Oil vapour is caught on three baffle plates inside a vacuum pump's outlet tube. The plates have no cooling but the tube's wall, so that wall needs water round it.
- Tube: steel, vertical, 130 mm outside, 3 mm wall. Heights are from its lower end.
- The plates' rims are welded inside at 235, 285 and 335 mm; each plate is 5 mm thick.
- Other parts occupy the outside up to 101 mm. A flange's underside is at 392 mm.
- The cooling is slid on from above, before the flange is fitted, and stays on for good.
- Both water connections belong at the back, away from the pump's body. Each takes a fitting for 15 mm tube and needs 45 mm of straight.
- Water: 6 L/min at 4 bar. Tube comes in lengths up to 6 m.
- Quantity: 200 a year.

Eight turns of 15 x 1.5 copper tube run from 140 to 340 mm, measured at the tube's centre. The top turn climbs from 315 mm and ends level with the upper face of the highest plate. It is farthest below that face where it starts, 25 mm, still a short way for heat to pass down the steel wall, so all three rims are cooled.

The pitch is 25 mm. No wall between the turns is more than 12.5 mm from a tube's line, and 10 mm stays open between tubes for the brazing torch. The coil's inside is 130.2 mm across: over a tube of exactly 130 mm that leaves a 0.1 mm gap, which braze can fill. Steel tube of this size varies by more than that, so the coil is untwisted a little to slide on, then wound tight against the wall before brazing.

The length is 8 × π × 0.145 = 3.64 m plus the two ends, so it needs no joint. A whole number of turns brings both ends out at the back, each with its 45 mm straight.

Annealed copper bends easily to this radius, conducts well and doesn't rust. In the 12 mm bore the water moves at 100,000 / 113 = 880 mm/s.

The model, in CadQuery:

```python
"""Riser coil. Z is the height in the pump: the tube's lower end is at Z = 275. The back is +X."""

from math import cos, radians, sin
import cadquery as cq

BRAZE_GAP = 0.1
RISER_R = 65
FORE_TUBE = 15
TUBE_WALL = 1.5
TAIL = 3  # in diameters: straight ends that leave the wall and take the water fittings
RISER_COIL = [(0, 415), (8, 615)]


def polar(r, angle):
    return r * cos(radians(angle)), r * sin(radians(angle))


def coil(stations, wall, d):
    (t0, z0), (t1, z1) = stations
    r = wall + d / 2 + BRAZE_GAP
    angles = range(360 * t0, 360 * t1 + 1, 15)
    points = [cq.Vector(*polar(r, angle), z0 + (z1 - z0) * (angle / 360 - t0) / (t1 - t0)) for angle in angles]
    path, parts = cq.Edge.makeSpline(points), len(points) // 12
    marks = [path.paramAt(k / parts) for k in range(parts + 1)]
    spine = cq.Wire.assembleEdges([path.trim(*ends) for ends in zip(marks, marks[1:])])

    start = path.tangentAt(0)
    piece = (
        cq.Workplane(cq.Plane(origin=points[0], normal=(start.x, start.y, 0)))
        .circle(d / 2)
        .circle(d / 2 - TUBE_WALL)
        .sweep(cq.Workplane(obj=spine), isFrenet=True, transition="transformed")
    )
    for end in piece.faces("%PLANE").vals():
        piece = piece.union(cq.Workplane(obj=cq.Solid.extrudeLinear(end, end.normalAt() * (TAIL * d))))
    return piece


result = coil(RISER_COIL, RISER_R, FORE_TUBE)
```
